At the top of a dial indicator the plunger passes through the case wall and into a screwed dust cap. One piece has to guide the rod, carry the cap and keep the plunger from falling out.

All distances are from the outside of the wall, outward positive. The wall is 6 mm thick with a reamed 7 mm hole. The rod is 3.98 mm, ground, and wants 0.02 mm of play. The cap is 9 mm across, threaded M7 × 0.5 for 5 mm, and its rim should rest at +1.2 mm. A screw in the rod's end has a 5 mm head, whose underside is at +5.3 mm at the inner end of its normal travel, and rises 6.15 mm from there. With the indicator off its frame, a spring of about 0.7 N pulls the rod inward; it must stop within 1 mm. Yearly need: 2,000. Air is dusty and oily.

One turned piece does all three jobs. Its 4 mm bore guides the rod over 10.5 mm, from the inside of the wall to +4.5 mm. That outer end is also the stop: the screw head meets it after 0.8 mm.

An 8 mm collar ends at +1.2 mm. Its inner face sets the depth when the 7.03 mm seat is pressed into the wall, and its outer face stops the cap's rim.

Beyond the collar comes the M7 × 0.5 thread, 2.4 mm long, so the cap holds by almost five turns. A relief 0.9 mm wide and 6.2 mm across lets the threading tool run out. It is the thinnest place, with 1.1 mm of wall, which is ample for a cap tightened by hand.

The material is stainless 303 bar, turned, with the fitting diameters ground. The press fit closes the bore by 0.005 to 0.01 mm. Made to 4 mm beforehand, it would lose up to half of the rod's 0.02 mm of play, so it is reamed to 3.98 mm first and honed to 4 mm once the stem is in the wall. The grit is washed out before the rod goes in. The model shows the bore as honed.

The model, in FreeCAD:

```python
"""Upper stem. Its end stops the top screw, which rides above it in the cap."""

import FreeCAD as App
import Part
from FreeCAD import Vector

STEM_TIGHT = 0.03
RELIEF_W = 0.9
FINE_RELIEF = 0.8
CASE_D = 52
STEM_D = 8
PLUNGER_D = 4
CASE_BORE = 40
STEM_SEAT = 7
CAP_M = 7
UPPER_STEM_END = 30.5
CAP_FROM = 27.2


def stepped(z, *steps):
    """Turned piece: from z upward, each step is (diameter, height at which it ends)."""
    cylinders = []
    for d, end in steps:
        cylinders.append(Part.makeCylinder(d / 2, end - z, Vector(0, 0, z)))
        z = end
    return cylinders[0].multiFuse(cylinders[1:])


start, collar, end = (r - CASE_D / 2 for r in (CASE_BORE / 2, CAP_FROM, UPPER_STEM_END))
stem = stepped(start, (STEM_SEAT + STEM_TIGHT, 0), (STEM_D, collar), (CAP_M - FINE_RELIEF, collar + RELIEF_W), (CAP_M, end))
rims = [e for e in stem.Edges if min(abs(e.CenterOfMass.z - z) for z in (start, end)) < 1e-4]
stem = stem.makeChamfer(0.3, rims)
bore = Part.makeCylinder(PLUNGER_D / 2, end - start + 2, Vector(0, 0, start - 1))
stem = stem.cut(bore)            # reamed to 3.98, and honed to this size after pressing in

result = stem
Part.show(result)
```
